A two-channel motor controller needs a housing that protects its board from splashes and gives off its heat, estimated at 10 W in steady work; 3,000 are built a year, and the closed box must fit 180 x 60 x 40 mm. Measured from the centre of the box, the board, 140 x 43.4 x 1.6 mm, slides in lengthwise with its underside 4.5 mm below centre, and a heat bar 12 mm wide lies on the floor 11.5 mm below centre and 11.5 mm to one side, held from outside by M3 screws 32 mm to each side of mid-length. A cap closes each end with four 2.9 mm tapping screws, 21 mm across and 10.5 mm up and down from the centre.

Everything but the bar's two holes runs straight along the box, so it is an extrusion: 6063-T6, sawn to 143 mm and anodised. It is 48 x 28 mm with walls of 2 mm at the sides and 2.5 mm at top and bottom. Two ribs on each side wall form a groove 2.1 mm wide for the 1.6 mm board.

The screw ports, 2.3 mm across, are part of the section, so the ends need no drilling. Each is open to the inside by a 1.1 mm slit, which spares the die four closed cores. Grooves outside add some surface and leave at least 1.4 mm of wall. Even without them, 0.0211 m² at 10 W/m²K gives off 10 W at some 47 K above the air. In air at 25 °C that is 72 °C, which burns a hand within seconds, and has to be measured. So a hot-surface mark, 15 mm high, is printed on top, in the flat 20 mm between the deep grooves. Unless the box proves much cooler, it must also sit out of reach or behind a guard. That is asked of the trolley's designer: the guard stands 10 mm clear of the box all round, and its round holes, 6 mm at most, let air through but no finger. At least 68 x 48 mm inside, it needs room on the trolley beyond the 60 x 40 mm set for the box. It holds back some heat, so the box has to be measured with it on.

One deep groove runs through the bar's two screw holes and on under the screw heads, so the heads alone would let splashes in. These screws are therefore set in neutral-cure silicone sealant, which fills the hole and the groove, 1.1 mm deep, under the head.

CAD program (CadQuery, mm):

```python
"""Case."""

import math
import cadquery as cq

CASE_L, CASE_W, CASE_H, CASE_SIDE, CASE_FLOOR, CASE_R = 143, 48, 28, 2, 2.5, 2.5
PORT_Y, PORT_Z, PORT_D = 21, 10.5, 2.3
DEEP_GROOVE_Y, FINE_GROOVES_Y, SIDE_GROOVES_Z = 11, (14.2, 16.6, 19), (-6, -2, 2, 6)  # the hot-surface mark is printed on top, between the deep grooves
BAR_T = 6
BAR_Y = 11.5
CASE_SCREWS_X = (-32, 32)
PAD_GAP = 1
BOARD_T = 1.6
BAR_Z = CASE_FLOOR - CASE_H / 2
BOARD_Z = BAR_Z + BAR_T + PAD_GAP
PORTS = [(y * PORT_Y, z * PORT_Z) for y in (-1, 1) for z in (-1, 1)]


def at_end(points):
    """Places in the section, on the case's -x end."""
    return cq.Workplane("YZ", origin=(-CASE_L / 2, 0, 0)).pushPoints(points)


def rounded_bars(points, width, height, radius):
    """Bars of rounded section along the whole case."""
    return at_end(points).rect(width, height).extrude(CASE_L).edges("|X").fillet(radius)


def case_extrusion():
    """The extrusion: cooling grooves outside; screw ports and board slots inside."""
    inside = CASE_W / 2 - CASE_SIDE
    bosses = [(y * (PORT_Y - 0.3), z * (PORT_Z - 0.3)) for y in (-1, 1) for z in (-1, 1)]
    ribs = [(side * inside, z) for side in (-1, 1) for z in (BOARD_Z - 0.85, BOARD_Z + BOARD_T + 0.85)]
    port_slots = [(y - math.copysign(2, y), z - math.copysign(0.3, z)) for y, z in PORTS]
    deep_grooves = [(y * DEEP_GROOVE_Y, z * CASE_H / 2) for y in (-1, 1) for z in (-1, 1)]
    fine_grooves = [(y * at, z * CASE_H / 2) for at in FINE_GROOVES_Y for y in (-1, 1) for z in (-1, 1)]
    side_grooves = [(y * CASE_W / 2, z) for y in (-1, 1) for z in SIDE_GROOVES_Z]
    return (
        rounded_bars([(0, 0)], CASE_W, CASE_H, CASE_R)
        .cut(at_end([(0, 0)]).rect(2 * inside, CASE_H - 2 * CASE_FLOOR).extrude(CASE_L))
        .union(rounded_bars(bosses, 4.6, 4.8, 1.2))
        .union(rounded_bars(ribs, 2.6, 1.2, 0.4))
        .cut(at_end(PORTS).circle(PORT_D / 2).extrude(CASE_L))
        .cut(at_end(port_slots).rect(3, 1.1).extrude(CASE_L))
        .cut(rounded_bars(deep_grooves, 1.8, 2.2, 0.5))
        .cut(at_end(fine_grooves + side_grooves).circle(0.6).extrude(CASE_L))
    )


# The bar's screws are set in silicone, which fills these holes and the deep groove under the heads
screw_holes = (
    cq.Workplane("XY", origin=(0, 0, BAR_Z))
    .pushPoints([(x, BAR_Y) for x in CASE_SCREWS_X])
    .circle(3.4 / 2)
    .extrude(-CASE_FLOOR)
)

result = case_extrusion().cut(screw_holes)
```
